A radiator's four cores stand between a lower and an upper row of tanks, and each row is entered by eight round nozzles, 60 mm across, in one line at 108.2, 328.2, 538.2 and 758.2 mm either side of the middle. The joint between cores and tanks must seal 50/50 glycol at 0.5 bar and about 100 °C in a gap of 9 mm, while the lower one also bears the cores' 232 kg. Fitters close all eight nozzles of a row at once, and 200 joints are made a year.

Eight loose rings would have to stay in place while a whole row of tanks closes on them. I join them by an 8 mm web, so the spacing is built in and one piece seals a row.

Each ring is 82 outside with a 60.5 hole, which slips over the 60 nozzle and leaves a sealing band 10.75 wide. The sheet is 12 thick and the gap 9, a squeeze of a quarter. The cores' weight adds only 2,276 N / 19,250 mm² = 0.12 MPa on the lower gasket.

EPDM stands hot glycol. The outline is flat and the same through its thickness, so it is cut from sheet by water jet, since a laser chars rubber this thick and tapers the holes; 200 a year would not repay a mould.

The model, in CadQuery:

```python
"""Core gasket."""

import cadquery as cq

PLATE = 6.35
SIDES = (-1, 1)
SEAL_FREE = 12
SEAL_D = 82
SEAL_WEB = 8
CORE_Y, NOZZLE_Y, NOZZLE_D = 215, 110, 60  # from the middle of a tank, and of a core
TANK_L = 860
TANK_NOZZLE_Y = [a * CORE_Y + b * NOZZLE_Y for a in SIDES for b in SIDES]
NOZZLE_HOLE = NOZZLE_D + 0.5
PIPE_Y = (TANK_L + PLATE) / 2

nozzles = [(0, s * PIPE_Y + y) for s in SIDES for y in TANK_NOZZLE_Y]

holes = (
    cq.Workplane("XY")
    .pushPoints(nozzles)
    .circle(NOZZLE_HOLE / 2)
    .extrude(SEAL_FREE / 2, both=True)
)

result = (
    cq.Workplane("XY")
    .rect(SEAL_WEB, 2 * (PIPE_Y + TANK_NOZZLE_Y[-1]))
    .extrude(SEAL_FREE / 2, both=True)
    .pushPoints(nozzles)
    .circle(SEAL_D / 2)
    .extrude(SEAL_FREE / 2, both=True)
    .cut(holes)
)
```
